This part carries the cassette in a vacuum tilt-out wafer handler. Places are (X, Y) in mm: X from the middle, Y forward from the tilt axis; Z is from the cradle's top.

- Cradle: slot 100 wide, 9 deep, Y 75 to its open front at 121, corners R6.5, mouth edges R2.5; M5 threads at (±36, 86) and (±36, 111).
- Cassette: seat at Z 2, 122 wide, Y 136–266, reached through a 1.5 tray.
- H-bar stop: 116 × 21.5, Y 194.5–216, underside Z 0.5; M4 screws at (±49, 204), for other cassettes Y 167 or 221.
- Rails: M3 threads at (±117, 160), (±120, 240).
- Yoke: top at Z −9.5. A 13.6 × 29 × 3 pad at (−147, 141), with M4 screws 16 apart, and an M6 set screw at (152, 150) land there.
- Base: a hinge lug, R17.5 at (−163, 177), rises to Z −6 beside the plate; pillars outside X ±143, from Y 246, rise to Z −20.5 under it.

Loads: seat 48 N, both rests together 206 N, a hand 75 N at Y 266. No trapped gas. 150 yearly.

One plate has to join the cradle, the cassette's seat and both rests. It is milled from 6061-T6 and nickel plated, which gives the seat a harder skin where cassettes slide.

A tenon 99.7 mm wide enters the cradle's slot with 0.15 a side; its R7.5 corners clear the slot's R6.5. The plate is 9 thick, so it lies flush with the cradle's top and still passes 0.5 above the yoke. A hand on the front edge bends the tenon's root by 75 × 145 / 1346 = 8 MPa.

The seat stands 2 high, 0.5 above the tray. A pocket 1.5 deep sinks the H-bar stop's edges into it, and spare threads take stops for other cassettes.

The rest pad's recess is 2.5 deep, which lets the 3 mm pad stand out by 0.5. The M5 heads sink 5.5 to lie under the tray, and the rails' M3 heads sink into the underside. Every hole goes through, and the cap and countersunk screws are vented, so none holds gas, not even the M5 counterbores that the tray covers.

The part in build123d (millimetres):

```python
"""Deck. Carries the cassette on a seat that stands through the tray; z = 0 under the tray."""

from build123d import *

CLAMP_D = 9.525
CLEAR = {3: 3.4, 4: 4.5, 5: 5.5, 6: 6.6, CLAMP_D: 10.3}
EDGE = 0.5
CORNER_R = {6: 3.5, 8: 4.5, 12: 6.5, 16: 8.5, 20: 10.5}  # inside corners, by the diameter of their cutter
GUSSET_TOP = 123.5
CRADLE_TOP = 133
DECK_T, DECK_REAR, DECK_FRONT, DECK_X, DECK_COVE_R = 9, 123.5, 266, 140, 8
DECK_EAR_Y, DECK_EAR_X = 155.5, (-156, 161)
WING_X, WING_REAR, WING_ROOT = 154, 248, (138, 261.5)  # the wings reach out over the base's pillars
DECK_NOSE_X = 122
TENON_W = 100
TENON_REAR = 75
TENON_R = CORNER_R[12]
TENON_PLAY = 0.3
TENON_SCREWS = [(x, y) for x in (-36, 36) for y in (86, 111)]
TENON_SINK_D, TENON_SINK, RAIL_SINK_D, RAIL_SINK = 10, 5.5, 6.5, 4  # counterbores
REST_SCREW = (152, 150)
REST_PAD, REST_PAD_STEP, REST_HOLE_SINK_D = (-147, 141), 16, 6
REST_PAD_SIZE = (13.6, 29, 3)
REST_PAD_PLAY = 0.2
SEAT_Z, SEAT_W, SEAT_REAR, SEAT_CHAMFER = 135, 122, 136, 6
RAIL_SCREWS = [(117, 160), (120, 240)]
HBAR_L, HBAR_R, HBAR_Y, HBAR_SPARE_Y, HBAR_SCREW_X = 116, 5, 204, (167, 221), 49
HBAR_FLANK_Y = 194.5  # front of the seated cassette's H-bar, 146.5 from its feet; the spare holes take other cassettes' stops
HBAR_W = 21.5
HBAR_SINK = 1.5
HBAR_PLAY = 0.1
DECK_UNDER, SEAT_H = CRADLE_TOP - DECK_T, SEAT_Z - CRADLE_TOP
REST_PAD_SCREWS = [(REST_PAD[0], REST_PAD[1] + k * REST_PAD_STEP / 2) for k in (-1, 1)]
REST_PAD_TOP = GUSSET_TOP + REST_PAD_SIZE[2]
SIDES = (-1, 1)  # left, right
BELOW = (Align.CENTER, Align.CENTER, Align.MAX)
X, Y, Z = Vector(1, 0, 0), Vector(0, 1, 0), Vector(0, 0, 1)


def plan(z=0):
    return Plane.XY.offset(z)


def facing(way, *at):
    """A place whose z axis points that way."""
    return Plane(origin=Vector(*at), x_dir=Y if abs(way.X) > 0.99 else Z.cross(way) if abs(way.Z) < 0.99 else X, z_dir=way).location


def outline(*corners):
    """A closed outline; a third number rounds its corner."""
    points = [c[:2] for c in corners]
    clockwise = sum(a[0] * b[1] - a[1] * b[0] for a, b in zip(points, points[1:] + points[:1])) < 0
    with BuildSketch() as sketch:
        Polygon(*(points[::-1] if clockwise else points), align=None)
        for u, v, radius in (c for c in corners if len(c) == 3):
            fillet(sketch.vertices().sort_by_distance((u, v, 0))[0], radius)
    return sketch.sketch


def symmetric(*corners):
    """The corners of one half, then those of the other."""
    return [*corners, *[(-c[0], *c[1:]) for c in reversed(corners)]]


def span(u, v, radius=0):
    """A rectangle from u[0] to u[1] and from v[0] to v[1]."""
    return outline(*[(u[i], v[k], radius) if radius else (u[i], v[k]) for i, k in ((0, 0), (1, 0), (1, 1), (0, 1))])


def countersink(d):
    Cone(0, d / 2, d / 2, align=BELOW, mode=Mode.SUBTRACT)


half = (TENON_W - TENON_PLAY) / 2
with BuildPart() as deck:
    extrude(outline(
        *symmetric((-half, DECK_REAR, CORNER_R[8]), (-half, TENON_REAR, TENON_R + 1)),
        (DECK_EAR_X[1], DECK_REAR), (DECK_EAR_X[1], DECK_EAR_Y),
        *symmetric((DECK_X, DECK_EAR_Y, DECK_COVE_R), (DECK_X, WING_REAR, DECK_COVE_R), (WING_X, WING_REAR), (WING_X, DECK_FRONT),
                   (*WING_ROOT, DECK_COVE_R), (DECK_NOSE_X, DECK_FRONT)),
        (DECK_EAR_X[0], DECK_EAR_Y), (DECK_EAR_X[0], DECK_REAR)), -DECK_T)
    with BuildSketch() as seat:
        add(span((-SEAT_W / 2, SEAT_W / 2), (SEAT_REAR, DECK_FRONT)))
        chamfer(seat.vertices(), SEAT_CHAMFER)
    extrude(amount=SEAT_H)
    chamfer(deck.edges().group_by(Axis.Z)[-1], EDGE)
    with BuildSketch(plan(SEAT_H)), Locations((0, HBAR_FLANK_Y + HBAR_W / 2)):
        RectangleRounded(HBAR_L + 2 * HBAR_PLAY, HBAR_W + 2 * HBAR_PLAY, HBAR_R + HBAR_PLAY)
    extrude(amount=-HBAR_SINK, mode=Mode.SUBTRACT)
    with Locations((0, HBAR_Y, SEAT_H - HBAR_SINK), *[(0, y, SEAT_H) for y in HBAR_SPARE_Y]), GridLocations(2 * HBAR_SCREW_X, 0, 2, 1):
        Hole(4 / 2)
        countersink(4 + 2 * EDGE)
    with Locations(REST_SCREW):
        Hole(6 / 2)
    with Locations(*REST_PAD_SCREWS):
        Hole(4 / 2)
        countersink(REST_HOLE_SINK_D)
    # recess for the rest pad, open to the front
    outer, rear, front = 2 * REST_PAD[0] + DECK_X, REST_PAD[1] - REST_PAD_SIZE[1] / 2 - REST_PAD_PLAY, DECK_EAR_Y + DECK_COVE_R
    recess = outline((outer, front), (outer, rear, CORNER_R[8]), (-DECK_X, rear, CORNER_R[8]), (-DECK_X, front))
    extrude(plan(-DECK_T) * recess, REST_PAD_TOP - DECK_UNDER, mode=Mode.SUBTRACT)
    with Locations(*TENON_SCREWS):
        CounterBoreHole(CLEAR[5] / 2, TENON_SINK_D / 2, TENON_SINK)
    with Locations(*[facing(-Z, s * x, y, -DECK_T) for s in SIDES for x, y in RAIL_SCREWS]):
        CounterBoreHole(CLEAR[3] / 2, RAIL_SINK_D / 2, RAIL_SINK)

result = deck.part
```
